Joins an outer pole of a 250 A breaker to its field cable. Datum: the breaker's terminal screw, x away from the middle pole, y toward the cable.
- Breaker: M8 thread at the origin, in a recess 24.5 wide that ends 10 mm behind the screw.
- Insulator: M8 thread at (10, 81), its face level with the breaker's terminal.
- Cable lug with an 8.4 hole, centred at (10, 119). It is fitted from the front; nobody can hold anything behind.
- 228 A continuous, in air up to about 65 °C.
- The middle pole's bar, 20 wide, runs along x -35.
- Needed for left and right poles of three breakers: 3,000 a year.

All three joints lie in one plane, so a flat bar does the job and the only shaping is a 10 mm sidestep. It takes phase spacing from 35 to 45 mm, which leaves 25 mm of air to the middle bar.

The section is 20 × 5 mm of ETP copper: 228 / 100 = 2.3 A/mm², and about 1.1 W, with the copper at 20 °C, over the 119 mm between breaker and cable. The sidestep lies between y 24 and 44, with mitred edges that keep the full 20 mm of width. The breaker end stops 9.5 mm behind the screw, inside the recess.

Laser cutting gives this outline without a tool. Because the blank is flat, turning it over makes the other hand, so one pattern covers all 3,000. The cable hole is 8 mm, for a pressed-in M8 stud that needs no holding; the other two are 9 mm clearance holes. Tin plating protects the joints.

The model, in CadQuery:

```python
"""Outer pad."""

import math
import cadquery as cq

PHASE_PITCH = 45
BREAKER_Z = 600
BREAKER_PITCH = 35
BREAKER_TERMINAL = 71
BAR_W, BAR_T, BAR_END = 20, 5, 12  # 228 A at 2.3 A/mm2
SPREAD = PHASE_PITCH - BREAKER_PITCH
SPREAD_FROM, SPREAD_TO, BAR_NOSE = 24, 44, 9.5  # from the breaker's terminal screw
TERMINAL_LOW = BREAKER_Z - BREAKER_TERMINAL
CABLE_Z, PAD_POST_Z = 410, 448
CLEAR = {3: 3.4, 4: 4.5, 5: 5.5, 6: 6.6, 8: 9}


def spread_bar(pole, length):
    """Outline of a bar from a breaker's terminal screw along +y, spread from the breaker's pitch to the phases'."""
    line = [(0, -BAR_NOSE), *([(0, SPREAD_FROM), (pole * SPREAD, SPREAD_TO)] if pole else []), (pole * SPREAD, length)]
    mitre = pole * BAR_W / 2 * math.tan(math.atan2(SPREAD, SPREAD_TO - SPREAD_FROM) / 2)
    sides = [[(x + s * BAR_W / 2, y - s * mitre * (y in (SPREAD_FROM, SPREAD_TO))) for x, y in line] for s in (1, -1)]
    return cq.Workplane("XY").polyline(sides[0] + sides[1][::-1]).close()


pole = 1

pad = (
    spread_bar(pole, TERMINAL_LOW - CABLE_Z + BAR_END)
    .extrude(BAR_T)
    .faces(">Z")
    .workplane(origin=(0, 0, 0))
    .pushPoints([(0, 0), (pole * SPREAD, TERMINAL_LOW - PAD_POST_Z)])
    .hole(CLEAR[8])
    .pushPoints([(pole * SPREAD, TERMINAL_LOW - CABLE_Z)])
    .hole(8)  # for an M8 stud, which takes a lug with an 8.4 hole
)

result = pad
```
